The top hatch of the drone's fuselage is a 1.2 mm formed skin that would flap on its own. Under it lies a flat 3 mm frame with the magnets that hold the hatch down. Something has to join the two near the front edge and keep the skin's curve.

Work at the station 14 mm behind the hatch's front edge, with z from the ground. The frame's top face is at z = 407, and at this station it reaches 103 mm either side of the centreline because its corners are rounded. The skin's inside is at about z = 474 in the middle, falling to about 446 at y = ±102. In flight, suction on the whole hatch is about 22 N. Crews lift it by one edge, many times a week. One per aircraft, so 100 a year. Keep it light.

An arch on two feet is enough. I laser-cut it from 4 mm plywood and stand it upright across the hatch, with its top edge bonded along the skin and its feet on the frame.

The outer edge follows the skin's inside, so it also sets the curve during bonding. The laser cuts this edge square, while the skin falls about 0.5 mm toward the tail over the plywood's 4 mm. The glue gap is therefore 0.1 mm at the rear face and about 0.6 mm at the front face, and needs a tough adhesive that fills gaps. The span is 204 mm, nearly the full width that the frame's rounded corners allow, which supports the skin close to its edges, where it is lifted.

The middle is cut out. What remains is a band just under 14 mm deep along the skin and a leg 18 mm wide at each end. With 22 N shared over the hatch the stress is trivial; the band's depth is there for stiffness and handling. The legs give two glue faces of 18 x 4 mm, which are the smallest joints in the hatch and the first to inspect after a rough opening.

The model, in CadQuery:

```python
"""Front hatch bow, drawn lying flat: x runs across the aircraft, y is the height from the ground, and z runs aft through the plywood."""

import math
import cadquery as cq

BOND = 0.1
PLY = 4
THIN_PLY = 3
HULL_ROWS = [(0, 0, 318, 318, 2.2, 2.2), (30, 32, 284, 351, 2.3, 2.3), (135, 83, 247, 419, 2.7, 2.7), (280, 120, 234, 475, 3.2, 3.3),
             (500, 137, 233, 508, 3.5, 3.8), (750, 142, 238, 517, 3.5, 4), (1000, 141, 246, 506, 3.5, 4), (1250, 128, 261, 480, 3.3, 3.8),
             (1480, 103, 284, 452, 3, 3.2), (1668, 78, 306, 431, 2.7, 2.7)]
HULL_WALL, HULL_DRAFT = 1.2, 1.2
PART_Z = 355  # the widest line; the hull is two formed shells that meet here
NOSE_X = 135
HATCH_BOWS = (1294, 1540)
SILL_Z = 400


def steps(a, b, count):
    return [a + (b - a) * k / (count - 1) for k in range(count)]


def fair(xs, ys):
    """The curve that a batten takes through the points, as a function."""
    gaps = [b - a for a, b in zip(xs, xs[1:])]
    rates = [(b - a) / h for a, b, h in zip(ys, ys[1:], gaps)]
    lean, load = [0.0], [0.0]
    for k in range(1, len(gaps)):
        pivot = 2 * (gaps[k - 1] + gaps[k]) - gaps[k - 1] * lean[-1]
        load.append((6 * (rates[k] - rates[k - 1]) - gaps[k - 1] * load[-1]) / pivot)
        lean.append(gaps[k] / pivot)
    bend = [0.0] * len(xs)
    for k in range(len(gaps) - 1, 0, -1):
        bend[k] = load[k] - lean[k] * bend[k + 1]

    def value(x):
        k = min(max(sum(v <= x for v in xs) - 1, 0), len(gaps) - 1)
        t = (x - xs[k]) / gaps[k]
        return ys[k] * (1 - t) + ys[k + 1] * t + gaps[k] ** 2 / 6 * (((1 - t) ** 3 - 1 + t) * bend[k] + (t ** 3 - t) * bend[k + 1])
    return value


def faired(rows, pace=lambda v: v):
    """All columns of a table as one smooth function of the first."""
    columns = [fair([pace(r[0]) for r in rows], [r[k] for r in rows]) for k in range(1, len(rows[0]))]
    return lambda v: [column(pace(v)) for column in columns]


def pod(rows, widest=None, draft=0):
    """A streamlined body, as point(station, angle from +y over the top, depth under the surface) -> (y, z)."""
    row = faired(rows, lambda x: math.sqrt(max(x - rows[0][0], 1e-6)))

    def outside(x, angle):
        half, belly, crown, above, below = row(x)
        mid = widest(x) if widest else (belly + crown) / 2
        c, s = math.cos(math.radians(angle)), math.sin(math.radians(angle))
        n, high = (above, crown - mid) if s > 0 else (below, mid - belly)
        r = (abs(c) ** n + abs(s) ** n) ** (-1 / n)
        return (half - math.tan(math.radians(draft)) * high * abs(s) * r) * c * r, mid + high * s * r

    def point(x, angle, depth=0):
        at = x
        for _ in range(4 if depth else 0):
            (y0, z0), (y1, z1) = outside(at, angle - 0.1), outside(at, angle + 0.1)
            run = math.hypot(y1 - y0, z1 - z0)
            ny, nz = (z1 - z0) / run, (y0 - y1) / run
            (y, z), (y2, z2) = outside(at, angle), outside(at + 0.02, angle)
            slope = ((y2 - y) * ny + (z2 - z) * nz) / 0.02
            inward = depth / math.hypot(1, slope)
            at = x - slope * inward
        return (y - ny * inward, z - nz * inward) if depth else outside(x, angle)
    return point


hull = pod(HULL_ROWS, lambda x: PART_Z - (PART_Z - HULL_ROWS[0][2]) * max(1 - x / NOSE_X, 0) ** 2, HULL_DRAFT)


def upper_section(body, station, thick, depth):
    """The upper half of a pod's section at a depth under its surface, small enough for both faces of a frame; x is the aircraft's y."""
    mid = body(station, 0)[1]
    points = [min((body(x, a, depth) for x in (station, station + thick)), key=lambda p: math.hypot(p[0], p[1] - mid))
              for a in steps(0, 180, 21)]
    return cq.Workplane("XY").spline(points, parameters=list(range(len(points)))).close().extrude(thick)


def window(half, low, high):
    """A block as thick as the plywood, between two heights."""
    return cq.Workplane("XY", origin=(0, low, 0)).box(2 * half, high - low, PLY, centered=(True, False, False))


def hatch_bow(x, half):
    inner = upper_section(hull, x, PLY, 15).intersect(window(half - 18, 0, 600))
    return (
        upper_section(hull, x, PLY, HULL_WALL + BOND)
        .intersect(window(half, SILL_Z + PLY + THIN_PLY, 600))
        .cut(inner)
    )


result = hatch_bow(HATCH_BOWS[0], 102)
```
